A magnetic coupling drives a centrifuge's spindle through a fixed plate, with the same carrier of six magnets on each side of it, so 2,000 carriers a year are needed. Measured from the plate's face, the magnets, 12 mm across and 5 mm thick, with north and south in turn on a 20 mm radius, begin 1.5 mm away; either shaft is 8 mm with a flat 3.5 mm off its axis; on the spindle's side, in a well of 40 mm radius, the bearing housing's face, round a 22 mm bore, is 18 mm away, a circlip with an 18 mm opening 20 mm away, and the bearing's inner ring, 12.5 mm across, 21 mm away. The coupling runs at 1,725 rpm, slips near 0.55 N m and pulls with about 47 N, both estimates, and one side works in acid vapour at up to 100 °C.

The carrier must lead flux from magnet to magnet and resist acid vapour. Stainless steel 430 is magnetic, which 304 or 316 is not, and a PTFE coat protects it further. The pockets, the bore and the screw's thread are masked from the coat: glue doesn't hold on PTFE, and the bore is only 0.03 mm wider than the shaft. It is turned from bar, and the pockets are then milled.

The pockets are only 1 mm deep, so each magnet stands 4 mm out of the steel. Sunk flush, the magnets would send much of their flux sideways through the steel instead of across the gap. Behind them 3.5 mm of steel closes the circuit.

When the coupling slips, each magnet takes 0.55 / (6 × 0.020) = 4.6 N sideways, which its bond and the pocket's edge share.

The 20 mm hub gives length for an M4 set screw on the shaft's flat. It reaches 0.5 mm into the housing's bore, 1 mm clear all round, and ends 1.5 mm short of the circlip. From there an 11.5 mm neck passes through the circlip's opening and meets only the bearing's inner ring, which sets the disc's height on the spindle.

CAD program (build123d, mm):

```python
"""Magnet disc. The magnets' faces lie on z = 0."""

from math import cos, radians, sin
from build123d import *

JOURNAL = 8
COLLAR_D = 11.5
DISC_R, DISC_T, DISC_HUB, DISC_H, SET_SCREW_Z = 28, 8.5, (10, 17), 19.5, 13
MAGNET = (12, 5)
MAGNET_R = 20
POLES = 6
PROUD = 4  # the magnets stand out of their back iron, so that their flux crosses the gap


def ring(r, count, start=0):
    return [(r * cos(radians(start + 360 * k / count)), r * sin(radians(start + 360 * k / count))) for k in range(count)]


X = Vector(1, 0, 0)
UP = (Align.CENTER, Align.CENTER, Align.MIN)
CUT = Mode.SUBTRACT


def facing(point, z_dir, x_dir=None):
    return Plane(origin=point, x_dir=x_dir, z_dir=z_dir).location


def turned(*profile):
    """A solid of revolution about z, through (r, z)."""
    with BuildPart() as body:
        with BuildSketch(Plane.XZ):
            Polygon(*profile, align=None)
        revolve(axis=Axis.Z)
    return body.part


DISC_PROFILE = [(DISC_R, PROUD), (DISC_R, DISC_T - 0.5), (DISC_R - 0.5, DISC_T), (DISC_HUB[0], DISC_T), DISC_HUB, (COLLAR_D / 2, DISC_HUB[1]), (COLLAR_D / 2, DISC_H)]
DISC_BORE, POCKET_D = JOURNAL + 0.03, MAGNET[0] + 0.1

with BuildPart() as disc:
    add(turned((DISC_BORE / 2, PROUD), *DISC_PROFILE, (DISC_BORE / 2, DISC_H)))
    with Locations(*ring(MAGNET_R, POLES)):
        Hole(POCKET_D / 2, MAGNET[1])
    with Locations(facing((0, 0, SET_SCREW_Z), X)):
        Cylinder(2, DISC_HUB[0] + 1, align=UP, mode=CUT)  # M4

result = disc.part
```
